A slim crossed roller bearing surrounds a servo's horn and takes 6 N m of tilt. This part holds the lower half of its outer ring. Six are needed a year, for dry indoor use.

Datum: the shaft axis and the surface of the sheet beside the servo (z = 0); x toward the servo's tail; mm.
- Outer ring: 41 outside, 35.3 inside, 5 wide (+0/-0.075), underside at z = 3.
- A cap with a 2.4 deep pocket clamps the ring from above.
- Turning parts inside: up to 34.5 across, and 33 across down to z = 2.
- The servo's raised face is 26.8 wide and 1.5 high, from x = -13 to 46.
- Screw heads, 4.7 across and 1.4 high, stand at x = 2, y = ±17.3.
- M2.5 threads in the sheet and servo: (-16, ±18.5) and (24, ±17.3).

The ring has to sit round and at a fixed height, so this is milled from 6061-T6 flat bar and its pocket bored to 41.01 mm, a hand fit.

The body is 5.5 mm high with a pocket 2.5 mm deep, which puts the ring's underside at z = 3. With the cap's 2.4 mm that makes 4.9 mm, so the screws pinch the ring and not the housing. Depth is held to ±0.02 mm. If both pockets come out at their deepest, the narrowest ring would be loose by 0.015 mm, so that pairing has to be measured.

A second set-up cuts 2 mm from underneath: a 28 mm channel over the servo's face and a 41 mm circle over the screw heads. That leaves a 1 mm lip under the ring, bored to 37.5 mm to stay off the turning parts. The wall is 2.5 mm, with an ear of 3.5 mm radius round each screw.

The part in CadQuery (millimetres):

```python
"""Bearing seat. Stands on the sheet beside the servo, and bridges the servo's raised face and two screw heads."""

import math
import cadquery as cq

THICK = 2.0
CLEAR = {2: 2.2, 2.5: 2.7, 3: 3.6}  # clearance holes by screw size
LEAD_IN = 0.3
LEDGE = 3.5  # the mounting flanges lie this far under the two faces
CASE_SCREW = 2.5

LARGE_THICK, LARGE_ROW, LARGE_STATIONS = 46, 17.3, (2, 24, 46)  # EX-106+; row, stations: the flange holes
LARGE_FLANGE = LARGE_THICK / 2 - LEDGE
YAW_D = 41
YAW_SLIP = 0.01
YAW_LIP = 1
YAW_SHOULDERS = (33, 37.5)
YAW_GAP = 0.5
YAW_FEET = LARGE_FLANGE + THICK
YAW_Z = LARGE_THICK / 2 + YAW_GAP + YAW_LIP  # the underside of the rings
HOUSING_D, HOUSING_EAR, HOUSING_BAY, HOUSING_FILLET = 46, 3.5, 10, 6
HOUSING_NOSE, HOUSING_TAIL = (-16, 18.5), (LARGE_STATIONS[1], LARGE_ROW)  # its screws: into clinch nuts beyond the servo's nose, and into the servo's flanges
SEAT_HEIGHT, SEAT_CHANNEL = 5.5, 28
SEAT_RELIEF, SEAT_POCKET = YAW_Z - YAW_LIP - YAW_FEET, YAW_FEET + SEAT_HEIGHT - YAW_Z


class Hub(tuple):
    """A corner (x, y, r) of an outline that wraps round this circle."""


def belt(rings):
    """The straight runs of a belt round (centre, radius) rings; a ring with a positive radius lies on its left."""
    runs = []
    for (p, r), (q, s) in zip(rings, rings[1:] + rings):
        heading = math.atan2((q - p).y, (q - p).x) + math.asin((r - s) / (q - p).Length)
        right = cq.Vector(math.sin(heading), -math.cos(heading))
        runs.append((p + right * r, q + right * s))
    return runs


def outline(*corners):
    """A closed wire through corners (x, y, fillet radius) or Hub."""
    points = [cq.Vector(x, y) for x, y, _ in corners]
    sense = math.copysign(1, sum(p.cross(q).z for p, q in zip(points, points[1:] + points)))
    rings = [(p, sense * c[2] if isinstance(c, Hub) else 0) for p, c in zip(points, corners)]
    ways = [(end - start).normalized() for start, end in belt(rings)]
    for i, c in enumerate(corners):
        if not isinstance(c, Hub):
            a, b = ways[i - 1], ways[i]
            rings[i] = (points[i] + (b - a).normalized() * (2 * c[2] / (a + b).Length), math.copysign(c[2], a.cross(b).z))
    runs = belt(rings)
    edge = cq.Workplane("XY").moveTo(runs[0][0].x, runs[0][0].y)
    for (_, end), (following, _) in zip(runs, runs[1:] + runs):
        edge = edge.lineTo(end.x, end.y)
        if (following - end).Length > 1e-6:
            edge = edge.tangentArcPoint((following.x, following.y), relative=False)
    return edge.close()


def housing_spots():
    return [(x, s * y) for x, y in (HOUSING_NOSE, HOUSING_TAIL) for s in (1, -1)]


def housing_half(height, pocket):
    """One half of a yaw bearing's housing, with its split face on z = 0 and the rest below. The pocket is H7 for a 30 x 41 x 5 bearing."""
    ring, seat = Hub((0, 0, HOUSING_D / 2)), YAW_D + YAW_SLIP
    nose, other_nose, tail, other_tail = (Hub((x, y, HOUSING_EAR)) for x, y in housing_spots())
    bay = [(HOUSING_D / 2, s * HOUSING_BAY, HOUSING_FILLET) for s in (1, -1)]
    body = (
        outline(ring, nose, ring, tail, *bay, other_tail, ring, other_nose)
        .pushPoints([(0, 0)])
        .circle(YAW_SHOULDERS[1] / 2)
        .pushPoints(housing_spots())
        .circle(CLEAR[CASE_SCREW] / 2)
        .extrude(-height)
    )
    bore = (
        cq.Workplane("XZ")
        .polyline([(0, 0), (0, -pocket), (seat / 2, -pocket), (seat / 2, -LEAD_IN), (seat / 2 + LEAD_IN, 0)])
        .close()
        .revolve(360, (0, 0), (0, 1))
    )
    return body.cut(bore)


underside = cq.Workplane("XY", origin=(0, 0, -SEAT_HEIGHT))
relief = underside.circle(YAW_D / 2).extrude(SEAT_RELIEF)
channel = underside.rect(2 * HOUSING_D, SEAT_CHANNEL).extrude(SEAT_RELIEF)

result = housing_half(SEAT_HEIGHT, SEAT_POCKET).cut(relief).cut(channel)
```
